A small bevel gear is held on its shaft by one M4 screw in the shaft's end. This part passes the screw's force to the gear.

What it meets, from the gear's flat front face:
- The gear's bore is 12 mm, with a 0.5 mm chamfer at the face, and its keyway reaches 7.8 mm from the axis. The face is free of teeth out to 24 mm diameter.
- The shaft ends 1 mm below the face, so the force must go to the gear alone.
- The key must not creep out.
- Screw: head 7 mm across and 4 mm high, up to 7 kN.
- An equal shaft end, with its own gear and screw, crosses at a right angle 15 mm in front of the face.

It lives in grease. We need 1,600 a year.

A plain disc does this, if it is wide enough to cover the keyway and small enough to miss the crossing shaft's hardware. I make it 18 mm across: 1.2 mm beyond the keyway's top, and well inside the 24 mm where the teeth begin.

At 3 mm thick its front corner lies 12 mm from the crossing point and 9 mm off the axis. That is 2 mm short of the diagonal plane which it shares with its opposite number.

Under 7 kN the shear round the screw's head is 7,000 / (π × 7 × 3) = 106 MPa, and the gear's face sees about 80 MPa. Bending asks more: the disc bridges the bore from the head's rim, 3.5 mm off the axis, to the edge of the bore's chamfer at 6.5 mm. Across a diameter that makes 7,000 × (6.5 − 3.5) / π = 6,700 N mm, on a section 18 − 4.5 = 13.5 mm wide. Fully plastic, this takes 6,700 / (13.5 × 3² / 4) = 220 MPa, and normalized C45 yields at about 305 MPa. So the steel round the hole yields at the first tightening and the disc stays slightly dished, but it holds. C45 bears all three without heat treatment. The hole is 4.5 mm, a normal clearance for M4. The disc is turned from bar, drilled and blackened.

The model, in build123d:

```python
"""Mitre washer. z = 0 is the face under the screw's head; the face at z = 3 lies on the gear."""

import math
from functools import cache
from typing import NamedTuple
from build123d import *

X, Y, Z, ORIGIN = Vector(1, 0, 0), Vector(0, 1, 0), Vector(0, 0, 1), Vector(0, 0, 0)


class Holes(NamedTuple):
    """Like holes whose mouths open toward up. depth is the full diameter's, tap the thread's length, sink a counterbore (d, depth), fine a fine pitch."""
    name: str
    at: list
    up: Vector
    d: float
    depth: float
    tap: float = 0
    sink: tuple = None
    ream: bool = False
    fine: float = 0

    @property
    def pitch(self):
        return self.fine or PITCH[self.d]


class Round(NamedTuple):
    """A turned shape about z. outer and bore are (d, z) or (d, z, fillet) with z rising; each groove, and each relief in the bore, is (d, from, to)."""
    outer: list
    bore: list = ()
    chamfer: float = 0.5
    grooves: list = ()
    reliefs: list = ()


def on(at, up, turn=0):
    """The plane at a point, facing up, turned about up."""
    across = Y if abs(up.X) > 0.99 else (X - up * up.X).normalized()
    return Plane(Vector(at), across.rotate(Axis(ORIGIN, up), turn), up)


def steps(start, *lengths):
    """The (d, z) corners of a stepped diameter, from its start and each (d, end)."""
    starts = [start, *(end for _, end in lengths)]
    return [corner for (d, end), z in zip(lengths, starts) for corner in ((d, z), (d, end))]


def cleared(name, at, up, d, depth, sunk=0):
    """Clearance holes for screws of size d, counterbored if sunk."""
    return Holes(name, [Vector(p) for p in at], up, CLEARANCE[d], depth, sink=(COUNTERBORE[d], sunk) if sunk else None)


PITCH = {3: 0.5, 4: 0.7, 5: 0.8, 6: 1, 8: 1.25, 10: 1.5, 12: 1.75, 16: 2, 20: 2.5, 24: 2}
CLEARANCE = {3: 3.4, 4: 4.5, 5: 5.5, 6: 6.6, 8: 9, 10: 11, 12: 13.5, 16: 17.5, 20: 22}
COUNTERBORE = {4: 8, 5: 10, 6: 11, 8: 15, 10: 18, 12: 20, 16: 25, 20: 42}
DRILL_POINT = 118
STOCK = 3
MITRE_WASHER, MITRE_WASHER_HOLE = Round(steps(0, (18, 3))), cleared("end screw", [ORIGIN], -Z, 4, 4)


def outline(plane, corners):
    """A polygon whose corners are (u, v) or (u, v, radius)."""
    turning = sum(a[0] * b[1] - a[1] * b[0] for a, b in zip(corners, [*corners[1:], corners[0]]))
    with BuildSketch(plane) as sketch:
        Polygon(*[c[:2] for c in corners][::1 if turning > 0 else -1], align=None)
        for u, v, radius in (c for c in corners if len(c) == 3):
            fillet(sketch.vertices().sort_by_distance((u, v, 0))[0], radius)
    return sketch.sketch


def spun(corners, plane=Plane.XY, mode=Mode.ADD):
    """Revolves a closed section of (d, z) or (d, z, fillet) corners about the plane's normal."""
    section = Plane(plane.origin, plane.x_dir, -plane.y_dir)
    revolve(outline(section, [(c[0] / 2, *c[1:]) for c in corners]), Axis(plane.origin, plane.z_dir), mode=mode)


def sleeve(bore, d, start, end, plane=Plane.XY, mode=Mode.ADD):
    spun([(bore, start), (d, start), (d, end), (bore, end)], plane, mode)


def contours(shape):
    """The outer and the inner contour of a turned shape, with its square outside corners chamfered."""
    def broken(corners, sense):
        path = [(corners[0][0] - sense * 99, corners[0][1]), *corners, (corners[-1][0] - sense * 99, corners[-1][1])]
        out = []
        for before, corner, after in zip(path, path[1:], path[2:]):
            here, a, b = (complex(p[0] / 2, p[1]) for p in (corner, before, after))
            a, b = (here - a) / abs(here - a), (b - here) / abs(b - here)
            square = (b / a).imag * sense > 0.999
            out += [(2 * p.real, p.imag) for p in (here - a * shape.chamfer, here + b * shape.chamfer)] if square else [corner]
        return out
    return broken(shape.outer, 1), broken(shape.bore, -1) if shape.bore else []


def grooved(*grooves):
    for d, start, end in grooves:
        sleeve(d, 2 * d, start, end, mode=Mode.SUBTRACT)


def turned(shape):
    outer, bore = contours(shape)
    spun([*outer, *reversed(bore or [(0, outer[0][1]), (0, outer[-1][1])])])
    grooved(*shape.grooves)
    for relief in shape.reliefs:
        sleeve(0, *relief, mode=Mode.SUBTRACT)


def drill_size(holes):
    return round((holes.d - holes.pitch) * 10 + 0.01) / 10 if holes.tap else round(2 * holes.d) / 2 - 0.25 if holes.ream else holes.d


def drill_depth(holes):
    return holes.depth + 0.5 * holes.ream


@cache
def hole_shape(holes):
    """One hole, with its mouth at the origin, down to the drill's point."""
    drill, depth = drill_size(holes), drill_depth(holes)
    widths = [holes.sink] if holes.sink else []
    widths += [(holes.d, holes.tap or holes.depth)] if drill != holes.d else []
    with BuildPart() as hole:
        spun([(0, STOCK), *steps(STOCK, *((d, -z) for d, z in widths), (drill, -depth)), (0, -depth - drill / 2 / math.tan(math.radians(DRILL_POINT / 2)))])
    return hole.part


def drilled(*groups):
    add([on(at, holes.up).location * hole_shape(holes._replace(name="", at=None, up=None)) for holes in groups for at in holes.at], mode=Mode.SUBTRACT)


def round_piece(shape, *holes):
    with BuildPart() as piece:
        turned(shape)
        if holes:
            drilled(*holes)
    return piece.part


result = round_piece(MITRE_WASHER, MITRE_WASHER_HOLE)
```
